- Job: the attachment at the tail of a tracked robot where a rescue line is hooked on.
- It stands on the rear face of an upright 3 mm steel bar, which is backed by the hull.
- It takes a bow shackle with a 10 mm pin. The pin lies level, parallel to the bar, with its centre 18 mm behind the bar's face.
- The shackle's eyes are 21 mm across and leave 10 mm between them.
- The bar ends 15 mm above the pin's centre; nothing may stand above it.
- Load: 1,500 N straight back.
- Outdoors, wet and muddy.
- 80 a year.

A flat plate on edge is enough, because the pull lies in its plane. I laser-cut it from 8 mm S235, which welds straight to the steel bar and is powder coated with the hull. The 8 mm leaves 1 mm on each side between the shackle's eyes.

The pin hole is 10.5 mm, and its 18 mm distance from the bar keeps the eyes 7.5 mm clear of it. The plate is 24 mm high, so it stays 3 mm below the bar's top edge and gives a 24 mm weld on each side. Behind the hole it goes on for 12 mm, with corners of 11 mm radius so that the bow can swing round it.

Across the hole, (24 − 10.5) × 8 = 108 mm² remain. At 1,500 N that is 14 MPa. Mild steel has plenty in hand for a jerk on the line.

CAD program (build123d, mm):

```python
"""Shackle lug, drawn lying flat. The origin is the pin's centre; x runs forward to the bar's face, y is up on the robot, and z lies along the pin."""

from build123d import *

CUT = Mode.SUBTRACT
HULL_REAR = -520
BAR_T = 3
SHACKLE_Y = -541
SHACKLE_LUG_T = 8


def outline(*corners, plane=Plane.XY):
    """A sketch through corners (u, v) or (u, v, radius)."""
    with BuildSketch(plane) as sketch:
        with BuildLine():
            Polyline(*[c[:2] for c in corners], close=True)
        make_face()
        for corner in corners:
            if len(corner) > 2:
                fillet(sketch.vertices().sort_by_distance((*corner[:2], 0))[0], corner[2])
    return sketch.sketch


def holes(d, places, reach=60):
    """Through holes along the z of each place."""
    with Locations(*places):
        Cylinder(d / 2, 2 * reach, mode=CUT)


reach = HULL_REAR - BAR_T - SHACKLE_Y
with BuildPart() as lug:
    extrude(outline((reach, -12), (reach, 12), (-12, 12, 11), (-12, -12, 11)), amount=SHACKLE_LUG_T / 2, both=True)
    holes(10.5, [(0, 0)])

result = lug.part
```
